Vacuum of 0.8 bar has to pass through a fixed sheet, 5 thick, by way of a 10.3 mm hole. Behind the sheet a cap lies against it: from its mouth it has an M10 × 1 thread 9.5 deep with a 9 mm core, then a cone, then an 8 mm seal bore from 13.5 to 20 deep. A 6 × 1 O-ring is to seal there. In front, an M5 push-in elbow, whose outlet stands 13 off its seat, feeds a short tube to another elbow, whose outlet lies 68 in front of the sheet. Pipe and cap together must clamp themselves to the sheet. Nothing but the tube's pull loads them. We build 50 a year, for clean indoor use.

One turned piece in brass C360, nickel plated, does the joining and the sealing. A body 14 across forms the shoulder in front of the sheet; behind it a 10 mm spigot carries the M10 × 1 thread, so cap and pipe pinch the sheet between them. Flats 12 apart at the front take a spanner.

The body is 48 long, which puts the elbow's outlet at 61, 7 from the level of the other, so the tube bends gently.

Past the thread, the nose is 7.8 across and reaches 19 into the cap. Its groove is 6.4 across and 1.5 wide. The ring in it stands 8.4 across, so it clears the thread's 9 mm core, and the cone then leads it into the 8 mm bore, where it is squeezed from 1 to 0.8.

The M5 port's 4.2 mm tap drill simply goes on through all 72 mm as the air bore. It leaves 1.1 mm of wall under the groove.

CAD program (CadQuery, mm):

```python
"""Air pipe."""

import cadquery as cq

PITCH = {3: 0.5, 4: 0.7, 5: 0.8, 6: 1, 8: 1.25}
LEAD_IN = 0.5
SIDES = (-1, 1)
PORT_DEPTH = 5
PORT_M = 5
MAST_T = 5
PIPE_D, PIPE_L, PIPE_SPIGOT, PIPE_CHAMFER = 14, 48, 10, 1.5
PIPE_SPIGOT_L = 24
NOSE_D, NOSE_L = 7.8, 11
GROOVE_D, GROOVE_W = 6.4, 1.5
RELIEF_D, RELIEF_W = 8.4, 2
FLATS_AF, FLATS_L = 12, 10

PIPE_THREAD = (NOSE_L - PIPE_SPIGOT_L, -MAST_T - 1)
PIPE_GROOVE = (GROOVE_W - PIPE_SPIGOT_L, 2 * GROOVE_W - PIPE_SPIGOT_L)


def pipe_blank():
    """From the tip of the nose to the far end, without its two grooves."""
    c = LEAD_IN
    r, nose, start = PIPE_SPIGOT / 2, NOSE_D / 2, PIPE_THREAD[0]
    return [
        (nose - c, -PIPE_SPIGOT_L),
        (nose, c - PIPE_SPIGOT_L),
        (nose, start),
        (r, start + r - nose),
        (r, 0),
        (PIPE_D / 2, 0),
        (PIPE_D / 2, PIPE_L - PIPE_CHAMFER),
        (PIPE_D / 2 - PIPE_CHAMFER, PIPE_L),
    ]


def ring(d, z0, z1):
    return cq.Workplane("XY", origin=(0, 0, z0)).circle(PIPE_D).circle(d / 2).extrude(z1 - z0)


def flats(body, af, z0, z1):
    """Cuts two spanner flats, which look along y."""
    cutters = (
        cq.Workplane("XY", origin=(0, 0, z0))
        .pushPoints([(0, side * af * 3 / 4) for side in SIDES])
        .rect(2 * af, af / 2)
        .extrude(z1 - z0)
    )
    return body.cut(cutters)


part = (
    cq.Workplane("XZ")
    .polyline([(0, -PIPE_SPIGOT_L), *pipe_blank(), (0, PIPE_L)])
    .close()
    .revolve(360, (0, 0), (0, 1))
    .cut(ring(GROOVE_D, *PIPE_GROOVE))
    .cut(ring(RELIEF_D, PIPE_THREAD[1], PIPE_THREAD[1] + RELIEF_W))
)
part = flats(part, FLATS_AF, PIPE_L - FLATS_L, PIPE_L)

result = (
    part.faces(">Z")
    .workplane(origin=(0, 0, PIPE_L))
    .cboreHole(PORT_M - PITCH[PORT_M], PORT_M, PORT_DEPTH)
)
```
